- Closes the seal pocket in the lower end of a small sliding tube and passes a spring's force to that tube.
- Take the tube's lower face as datum. The pocket is 3.28 mm across and 2.4 mm deep; its 1.5 × 1 O-ring needs 1.2 mm of that depth.
- A 1.64 mm piston slides through the middle.
- From below presses a coil spring, 4.8 mm outside, 0.5 mm wire, with 5 to 6 N. Its end lies 1.2 mm under the datum and needs centring.
- All this moves 0.5 mm inside a bore 5.3 mm across.
- Greased, steamed at 121 °C.
- Quantity: 100,000 a year.

The spring already presses upward, so it can hold the lid: no thread or snap is needed on so small a part.

A disc 1.2 mm thick seats on the tube's face. Above it a nose 3.18 mm across enters the pocket by 1.2 mm and leaves the O-ring its 1.2 mm. Because the disc seats and the nose does not, the spring never squeezes the ring.

Below, a spigot 3.6 mm across centres the spring, whose inside is 3.8 mm. Its end is tapered to enter the coils. The hole clears the piston by 0.1 mm a side.

The disc is only 4.4 mm across. That leaves almost 0.5 mm to the bore for the stub of a gate on its rim. The price is that the wire's crown, at 2.15 mm radius, bears close to the disc's edge at 2.2 mm.

It is injection moulded in PVDF, which stands the steam.

The part in FreeCAD (millimetres):

```python
"""O-ring support.

X points up into the tube. x = 0 is the disc's underside; the tube's lower face, the brief's datum, is at x = 1.2."""

import math

import FreeCAD as App
import Part
from FreeCAD import Vector

PLAY = 0.1
PISTON_D = 1.64
DISC = 1.2
NOSE = 1.2
SMALL_CORD = 1
SQUEEZE = 0.18
PISTON_R = PISTON_D / 2
DISC_R = 2.2
SMALL_GLAND_R = PISTON_R + SMALL_CORD * (1 - SQUEEZE)
NOSE_ROUND = 0.25

bore, nose = PISTON_R + PLAY, SMALL_GLAND_R - 0.05
end = DISC + NOSE

# Half section as (x, radius), with the nose's outer corner rounded
corners = [
    (end - NOSE_ROUND, nose),
    (DISC, nose),
    (DISC, DISC_R),
    (0, DISC_R),
    (0, 1.8),
    (-0.6, 1.8),
    (-1.2, 1.5),
    (-1.2, bore),
    (end, bore),
    (end, nose - NOSE_ROUND),
]
points = [Vector(x, r, 0) for x, r in corners]
inset = NOSE_ROUND * (1 - math.sqrt(0.5))
rounding = Part.Arc(points[-1], Vector(end - inset, nose - inset, 0), points[0]).toShape()
profile = Part.Face(Part.Wire(Part.makePolygon(points).Edges + [rounding]))

support = profile.revolve(Vector(0, 0, 0), Vector(1, 0, 0), 360)

result = support
Part.show(result)
```
